Inside a sealed camera ball, a video camera (150 g), a thermal camera (60 g) and a circuit board need one common carrier, so that they can be wired on the bench. 30 a year.

Origin: the ball's middle; x to the right as seen from the front, f forward, h up, in mm.
- Front wall: inner face at f 50, M3 threads at x ±14, h −40.
- Both cameras stand on h −28. M3 threads in their bases: video at x −23, f 36 and f 8; thermal at x 16 and x 30, f 33.
- The board hangs below on two 15 mm posts at x ±23, f 8.
- Near the front wall the room is round, 101 mm across.

The ball looks from 15° above level to straight down and sees 5 to 6 g in a buffer stop. Dry inside.

Everything hangs from one wall, so a single bend is enough: a shelf for the cameras and a flange for the wall. It is 2 mm 5052, laser-cut and folded, which needs no tool at 30 a year.

The shelf is 72 mm wide and reaches 50 mm back from the wall. The flange goes down 17 mm to pass the wall's threads. At full width its lower corners would lie 58 mm from the middle, outside the round room's 50.5. So it is cut to 40 mm, together with the first 10 mm of the shelf, which puts them at 49 mm.

In a stop the load of 0.4 kg at most pushes with some 22 N, little for a 40 mm strip. All holes are 3.4 mm and give the cameras a little room for aiming. The left post screws through the tray into the video camera, so one hole serves both.

CAD program (FreeCAD, mm):

```python
"""Camera tray. The solid's x is the brief's f, its y the brief's x and its z the brief's h; CAMERA_SCREWS and HEAD_POSTS list the brief's x and -f."""

import FreeCAD as App
import Part
from FreeCAD import Vector

BALL_FLOOR_Y = -50
TRAY_T, TRAY_Z, TRAY_SCREWS, CAMERA_SCREWS = 2, -28, [(-14, -40), (14, -40)], [(-23, -36), (16, -33), (30, -33)]
HEAD_POSTS = [(-23, -8), (23, -8)]
CLEAR = {2: 2.4, 2.5: 2.9, 3: 3.4, 4: 4.5, 5: 5.5, 6: 6.6, 8: 9, 10: 11}
UP = Vector(0, 0, 1)
RIGHT = Vector(1, 0, 0)
SIDES = (-1, 1)


def block(xs, ys, zs):
    return Part.makeBox(*(abs(b - a) for a, b in (xs, ys, zs)), Vector(min(xs), min(ys), min(zs)))


def drill(shape, way, points, d, depth):
    return shape.cut([Part.makeCylinder(d / 2, depth, Vector(*p), way * -1) for p in points])


def strip(points, thick):
    """The section in x and z of a sheet bent once, down from its top; the radius inside the bend is one thickness."""
    foot, corner, end = [Vector(x, 0, z) for x, z in points]
    inner, outer = thick, 2 * thick
    centre = corner - (RIGHT + UP) * outer
    middle = (RIGHT + UP).normalize()
    foot_in, end_in = foot - RIGHT * thick, end - UP * thick
    edges = [
        Part.LineSegment(foot, centre + RIGHT * outer),
        Part.Arc(centre + RIGHT * outer, centre + middle * outer, centre + UP * outer),
        Part.LineSegment(centre + UP * outer, end),
        Part.LineSegment(end, end_in),
        Part.LineSegment(end_in, centre + UP * inner),
        Part.Arc(centre + UP * inner, centre + middle * inner, centre + RIGHT * inner),
        Part.LineSegment(centre + RIGHT * inner, foot_in),
        Part.LineSegment(foot_in, foot),
    ]
    return Part.Face(Part.Wire([e.toShape() for e in edges]))


TRAY_LINE = [(-BALL_FLOOR_Y, TRAY_Z - 17), (-BALL_FLOOR_Y, TRAY_Z), (0, TRAY_Z)]  # in f and h

tray = strip(TRAY_LINE, TRAY_T).translated(Vector(0, -36, 0)).extrude(Vector(0, 2 * 36, 0))
for side in SIDES:  # the flange is narrower, to clear the shell
    tray = tray.cut(block((-BALL_FLOOR_Y - 10, -BALL_FLOOR_Y), (side * 20, side * 36), (TRAY_Z - 17, TRAY_Z)))
tray = drill(tray, RIGHT, [(-BALL_FLOOR_Y, x, z) for x, z in TRAY_SCREWS], CLEAR[3], TRAY_T)
tray = drill(tray, UP, [(-y, x, TRAY_Z) for x, y in CAMERA_SCREWS + HEAD_POSTS], CLEAR[3], TRAY_T)  # the left post screws into the video camera, the right one into a nut

result = tray
Part.show(result)
```
